- Finger wheel of a levelling foot. A bench balance stands on two of these in front and a fixed foot behind.
- Heights are from the bench, radii from the foot's vertical axis.
- Stud: M8 hexagon-head bolt, pointing up; head 13 mm across flats and 5.3 mm high, shank from 7.8 mm upward, pitch 1.25 mm. Wheel and stud must turn as one, and stay together when the balance is lifted.
- Balance's base: recess 37 mm across with its roof at 14 mm. The wheel must be able to rise 2.5 mm from its middle setting.
- The balance's side wall lies 12.5 mm from the axis. The user reaches the wheel from that side and turns it with one finger, under load.
- Load: up to 36 N on each foot.
- Dry bench, 10 to 30 °C, occasional wiping.
- 16,000 a year.

The wheel has to turn easily under 36 N and never slip on its stud. I mould it in glass-filled nylon over the bolt's head. The hexagon takes the torque, 3.7 mm of plastic above the head keeps the wheel on when the balance is lifted, and 2.5 mm below it carries the load.

Only a pad 16 mm across touches the bench. At a friction of 0.3 it resists with 0.3 x 36 x 5.3 = 57 N·mm. The stud's thread turns in the base under the same load. At a mean radius of 3.6 mm and a friction of 0.15 it adds 36 x 3.6 x tan(3.2° + 9.8°) = 30 N·mm when the balance is raised. Together that is 87 N·mm, or 5.1 N at the rim. If the whole 34 mm face stood on the bench, the bench's share would be about twice as large.

With a radius of 17 mm the rim stands 4.5 mm out from the side wall, and 20 notches 1.3 mm deep give the finger a hold. The top lies at 11.5 mm, which leaves the 2.5 mm of travel under the recess's roof. A ring-shaped groove from above keeps hub and rim from becoming one thick lump that would sink as it cools.

CAD program (CadQuery, mm):

```python
"""Foot wheel."""

from math import cos, radians, tan
import cadquery as cq

foot_d = 34
foot_h = 11.5
foot_ribs = 20
stud_z = 7.8


def rim(inset=0):
    """The scalloped outline of the wheel, drawn in by inset."""
    return (
        cq.Sketch()
        .circle(foot_d / 2 - inset)
        .parray(foot_d / 2 + 0.3, 180 / foot_ribs, 360, foot_ribs)
        .circle(1.6 + inset, mode="s")
        .reset()
        .clean()
    )


def make_hex_bolt():
    """The bolt, head down, with the root of its shank at stud_z."""
    plane = cq.Workplane("XY", origin=(0, 0, stud_z))
    head = plane.polygon(6, 13 / cos(radians(30))).extrude(-5.3)
    shank = plane.circle(8 / 2).extrude(20)
    return head.union(shank)


wheel = (
    cq.Workplane("XY")
    .placeSketch(
        rim((foot_h - 2) * tan(radians(1))).moved(cq.Location(cq.Vector(0, 0, 2))),
        rim().moved(cq.Location(cq.Vector(0, 0, foot_h))),
    )
    .loft()
)

base = (
    cq.Workplane("XZ")
    .polyline([(0, 0), (16 / 2, 0), (16 / 2 + 2 * tan(radians(20)), 2), (0, 2)])
    .close()
    .revolve(360, (0, 0, 0), (0, 1, 0))
)

groove_profile = (
    cq.Sketch()
    .polygon([(9.3, foot_h), (9.5, 4.5), (13.4, 4.5), (13.6, foot_h), (9.3, foot_h)])
    .vertices("<Y")
    .fillet(0.5)
    .reset()
)
groove = (
    cq.Workplane("XZ")
    .placeSketch(groove_profile)
    .revolve(360, (0, 0, 0), (0, 1, 0))
)

foot = wheel.union(base).cut(groove).cut(make_hex_bolt())

result = foot
```
